A servo motor needs a housing on its back for two cable sockets and the joints behind them. Datum: the motor's flat back face, 41 mm wide between edges rounded by 1.5 mm; x across, y up from the screw pattern's centre.

- Four blind M3 threads in the motor at (±12, ±22), 4.8 mm deep.
- Leads leave the motor through a notch 17 mm wide, from y = -32 to -20. An earth screw sits 5 mm off centre at y = -6. Both must be reached through the housing.
- Both sockets face sideways. Each has an M16 × 1.5 tail, 5 mm long, and a hexagon 20 mm across flats.
- Inside: a phase connector, 13.3 × 5.3 × 18 mm, and its leads.
- Neighbours: a plate at y = -37, screw heads at y = 45. Depth with lid and lid screws: 36 mm at most.
- It is wired in place, from behind. Dust and splashes.
- 400 a year.

Wiring in place means that the back must open fully, so the box is a frame with a separate lid. It is 40 × 72 mm and 25 mm deep, milled from 6061.

The side walls are 5 mm thick, as long as the sockets' tails, so every thread is used. The sockets stand 32 mm apart, which leaves about 9 mm between the hexagons' corners. The room is 30 × 64 mm. Its corners are rounded by 8 mm, which leaves metal for the four M3 lid threads.

An opening 18 × 64 mm in the floor, which is 2.4 mm thick above its gasket, reaches both the notch and the earth screw. The floor left on each side takes the mounting screws.

Both faces have a seat 1.6 mm deep inside a rim 1 mm wide. A 2 mm gasket is squeezed by a fifth, and then the rim meets metal, so overtightening can't crush it.

The part in FreeCAD (millimetres):

```python
"""Connector box."""

import math

import FreeCAD as App
import Part
from FreeCAD import Vector

CLEAR = {2.5: 2.9, 3: 3.4, 4: 4.5, 5: 5.5, 8: 9}  # clearance holes, ISO 273
CORE = {2.5: 2.05, 3: 2.5, 4: 3.3, 5: 4.2, 8: 6.8, 16: 14.5}  # tap drills
BOX_W = 40
BOX_H = 72
BOX_DEEP = 25
BOX_R = 4
BOX_FLOOR = 4
ROOM_W, ROOM_H, ROOM_R, OPENING_W, OPENING_R = 30, 64, 8, 18, 4.5  # the room, and the opening in its floor
BOX_SCREW_X = 12
BOX_SCREW_Z = 22
LID_SCREW_X = 15.5
LID_SCREW_Z = 31
LID_THREAD = 6.5
LID_DRILL = 8
GASKET_SEAT = 1.6
BOX_RIM = 1
SOCKET_THREAD = 16
SOCKET_SPACING = 32
SOCKET_AXIS = 12.5
SOCKET_TAIL = (BOX_W - ROOM_W) / 2


def corners(x, y):
    return [(x, y), (-x, y), (-x, -y), (x, -y)]


BOX_SCREWS_AT, LID_SCREWS_AT = corners(BOX_SCREW_X, BOX_SCREW_Z), corners(LID_SCREW_X, LID_SCREW_Z)


def rounded_rectangle(w, h, r, z=0):
    x, y = w / 2, h / 2
    d = r * (1 - math.sqrt(0.5))  # from a side to the middle of the corner's arc
    outline = [
        Part.LineSegment(Vector(-x + r, -y, z), Vector(x - r, -y, z)),
        Part.Arc(Vector(x - r, -y, z), Vector(x - d, -y + d, z), Vector(x, -y + r, z)),
        Part.LineSegment(Vector(x, -y + r, z), Vector(x, y - r, z)),
        Part.Arc(Vector(x, y - r, z), Vector(x - d, y - d, z), Vector(x - r, y, z)),
        Part.LineSegment(Vector(x - r, y, z), Vector(-x + r, y, z)),
        Part.Arc(Vector(-x + r, y, z), Vector(-x + d, y - d, z), Vector(-x, y - r, z)),
        Part.LineSegment(Vector(-x, y - r, z), Vector(-x, -y + r, z)),
        Part.Arc(Vector(-x, -y + r, z), Vector(-x + d, -y + d, z), Vector(-x + r, -y, z)),
    ]
    return Part.Face(Part.Wire([e.toShape() for e in outline]))


def box_outline(inset=0, z=0):
    return rounded_rectangle(BOX_W - 2 * inset, BOX_H - 2 * inset, BOX_R - inset, z)


box = box_outline().extrude(Vector(0, 0, BOX_DEEP))
for x, y in BOX_SCREWS_AT:
    box = box.cut(Part.makeCylinder(CLEAR[3] / 2, BOX_DEEP, Vector(x, y, 0)))

room = rounded_rectangle(ROOM_W, ROOM_H, ROOM_R, BOX_FLOOR)
box = box.cut(room.extrude(Vector(0, 0, BOX_DEEP)))
opening = rounded_rectangle(OPENING_W, ROOM_H, OPENING_R)
box = box.cut(opening.extrude(Vector(0, 0, BOX_FLOOR)))

for z in (0, BOX_DEEP - GASKET_SEAT):  # the gaskets' seats
    box = box.cut(box_outline(BOX_RIM, z).extrude(Vector(0, 0, GASKET_SEAT)))

down = Vector(0, 0, -1)
for x, y in LID_SCREWS_AT:
    top = Vector(x, y, BOX_DEEP - GASKET_SEAT)
    box = box.cut(Part.makeCylinder(CORE[3] / 2, LID_DRILL, top, down))
    box = box.cut(Part.makeCylinder(3 / 2, LID_THREAD, top, down))

for y in (-SOCKET_SPACING / 2, SOCKET_SPACING / 2):
    box = box.cut(Part.makeCylinder(SOCKET_THREAD / 2, SOCKET_TAIL, Vector(-BOX_W / 2, y, SOCKET_AXIS), Vector(1, 0, 0)))

result = box.removeSplitter()
Part.show(result)
```
